- Joins a robot's leg to its frame, so that the leg can be taken off for transport.
- Datum: the middle of the face toward the frame.
- Frame side: a flat steel flange with four tapped M8 holes, at ±23 along the leg's tube and ±33 across it.
- Leg side: a steel tube, 40 wide, runs across the middle and stays joined to this piece for good.
- Five cables cross the joint on its axis, in a bush of 17.7 outside diameter.
- The leg's inner skin has a round opening of 110 for this joint.
- Load: 270 N upward at the wheel, 235 behind the datum and 129 outboard.
- The M8 bolts go in from the leg's side, past the tube.
- Four a year. Indoors, painted.

Two load paths meet here: 270 × 0.235 = 63 N m in the plate's plane and 270 × 0.129 = 35 N m that pries it off the flange.

On the bolts' radius of 40 mm, the first puts about 400 N of shear on each. The second pulls with 35 / 0.046 = 760 N on a pair, or 380 N a bolt. M8 carries both easily.

A 6 mm plate of S235 welds straight to the tube and stays stiff between the weld and the bolts, only 13 mm apart. An M8 head still has 6.5 mm to the tube's side, enough for a fillet weld.

I laser-cut it as a 108 mm disc, which fills the skin's opening with a 1 mm gap. Being round, it suits any lean of the tube. The bolt holes are 9 mm and the bush's hole is 18 mm.

The part in build123d (millimetres):

```python
"""Hip plate."""

from functools import cache
from build123d import *

CUT = Mode.SUBTRACT
CLEAR = {2: 2.4, 2.2: 2.5, 2.9: 3.3, 3: 3.4, 3.5: 4, 4: 4.5, 4.2: 4.5, 5: 5.5, 6: 6.6, 8: 9}
HIP_DISC = 108
HIP_PLATE_T = 6
HIP_BOLTS = [(x, y) for x in (-23, 23) for y in (-33, 33)]
PORT_HOLE = 18


def barrel(d, a, b):
    return Solid.make_cylinder(d / 2, (Vector(b) - Vector(a)).length, Plane(origin=a, z_dir=Vector(b) - Vector(a)))


def bores(d, points, limits, mode=CUT):
    add([barrel(d, (x, y, limits[0]), (x, y, limits[1])) for x, y in points], mode=mode)


def hip_disc(thickness, hole):
    with BuildPart() as part:
        Cylinder(HIP_DISC / 2, thickness, align=(Align.CENTER, Align.CENTER, Align.MIN))
        bores(PORT_HOLE, [(0, 0)], (0, thickness))
        bores(hole, HIP_BOLTS, (0, thickness))
    return part.part


@cache
def make_hip_plate():
    return hip_disc(HIP_PLATE_T, CLEAR[8])


result = make_hip_plate()
```
